On a model aeroplane, the rudder's control rod leaves the fin just above the tailplane. A hood has to cover the hole. The same piece goes on the other side of the fin, and both help to tie the tailplane to the fin.

- Datum: the end of the rod's guide tube, within 1 mm of the fin's flat side and 7.4 mm above the tailplane's top.
- The rod is 1 mm thick and runs aft, slightly upward, and outward at 21° rising to 26°. Its 2 mm guide tube ends at the datum, in a slot that reaches 15 mm forward.
- The rod slides, and moves sideways by less than 0.5 mm near the hole.
- Hinge tape begins 12 mm aft of the datum; 30 mm is free forward.
- Fin and tailplane are foam; 20 m/s of air, full sun.
- 40,000 a year.

Sun and a visible place call for ASA, which weathers better than ABS and is as easy to injection mould and glue.

The hood is a wedge, 24 mm long and 12 mm wide. It starts 17 mm ahead of the datum, so it covers the whole slot, and ends 7 mm behind it, clear of the tape. The top rises by 9°, from 2.7 mm at the front to 6.5 mm at the rear, with the air. At the rear opening the rod stands 3.5 mm off the fin, under a roof 5.5 mm high inside, so it slides free.

Walls are 1 mm, with 3° of taper. The rear is open for the rod; the mould's core shuts off that opening and draws out through the glue face. The lower long side sits on the tailplane and the rim on the fin, so glue on both ties them together. The shape is symmetrical about its length, and one mould serves both sides.

The model, in build123d:

```python
"""Rod exit. A hood on each side of the fin, over the tailplane's root; the rudder's rod comes out of the left one.

x runs aft and z out from the fin. The origin is the middle of the glue face, on the fin's side,
5 mm ahead of the brief's datum and 6 mm above the tailplane's top.
"""

import math
from build123d import *

EXIT_L = 24
EXIT_H = 12
EXIT_PROUD = 6.5
EXIT_SLOPE = 9
EXIT_WALL = 1


def sin(degrees):
    return math.sin(math.radians(degrees))


def cos(degrees):
    return math.cos(math.radians(degrees))


def exit_wedge(inset, open_end):
    """The hood's outside, or one wall further in its room."""
    with BuildPart() as wedge:
        with BuildSketch():
            with Locations((open_end / 2, 0)):
                RectangleRounded(EXIT_L - 2 * inset + open_end, EXIT_H - 2 * inset, 1.5 - inset)
        extrude(amount=EXIT_PROUD, taper=3)
        split(bisect_by=Plane((EXIT_L / 2, 0, EXIT_PROUD - inset), z_dir=(-sin(EXIT_SLOPE), 0, cos(EXIT_SLOPE))), keep=Keep.BOTTOM)
    return wedge.part


with BuildPart() as hood:
    add(exit_wedge(0, 0))
    add(exit_wedge(EXIT_WALL, 3), mode=Mode.SUBTRACT)

result = hood.part
```
